Three crank shafts carry a shaker's orbiting platform, and each needs a weight that cancels its third of the shaking force. At three per machine, that is 6,000 a year.

- Required unbalance: 0.40 kg mm about the shaft's axis, opposite the crank pin.
- Seat on the shaft: 11.98 mm diameter, 8 mm long, centred 1 mm from the axis toward the pin, with a collar below to rest on.
- The seat has a 5 mm wide flat at mid-height, on the pin's side.
- The crank bearing begins 8.9 mm above the collar.
- Free radius round the axis: 28 mm.
- On one shaft, an 8 mm sensor face sits 1 mm below the weight, centred 17 mm from the axis. It is inductive and must respond once a turn.
- 1,200 rpm; must not slip round or work loose.

The sensor wants steel and the balance wants density, so this is an 8 mm S235 plate, laser cut and zinc plated. The thickness fills the seat and stays 0.9 mm below the bearing.

The heavy side is a half disc of 22.5 mm radius: 2/3 x 22.5³ x 8 x 7.85e-6 = 0.48 kg mm. The 24 mm hub on the other side takes back 0.07, which leaves about 0.40. The hub's 12 mm radius stops short of the sensor face, which starts at 13 mm, so the sensor sees one pulse a turn.

The bore is reamed to 12 mm and sits 1 mm off the disc's centre, to match the seat. An M4 set screw through the hub presses on the shaft's flat, which also fixes the angle. The corners where disc and hub meet, and the disc's own two, are rounded at 2 mm.

The model, in build123d:

```python
"""Counterweight."""

from build123d import *

UP = (Align.CENTER, Align.CENTER, Align.MIN)
THROW = 1
WEIGHT_R, WEIGHT_HUB, WEIGHT_BORE, WEIGHT_T = 22.5, 24, 12, 8  # each balances a third of 1.2 kg at the throw


def weight_blank():
    with BuildSketch() as blank:
        Circle(WEIGHT_R)
        split(bisect_by=Plane.XZ, keep=Keep.BOTTOM)
        Circle(WEIGHT_HUB / 2)
        fillet(blank.vertices().filter_by(lambda v: abs(v.Y) < 0.01), 2)
    return blank.sketch


with BuildPart() as weight:
    extrude(weight_blank(), WEIGHT_T, dir=(0, 0, 1))
    with Locations((0, -THROW)):
        Hole(WEIGHT_BORE / 2)
    with Locations(Plane.XZ * Pos(0, WEIGHT_T / 2)):
        Cylinder(2, WEIGHT_HUB, align=UP, mode=Mode.SUBTRACT)

result = weight.part
```
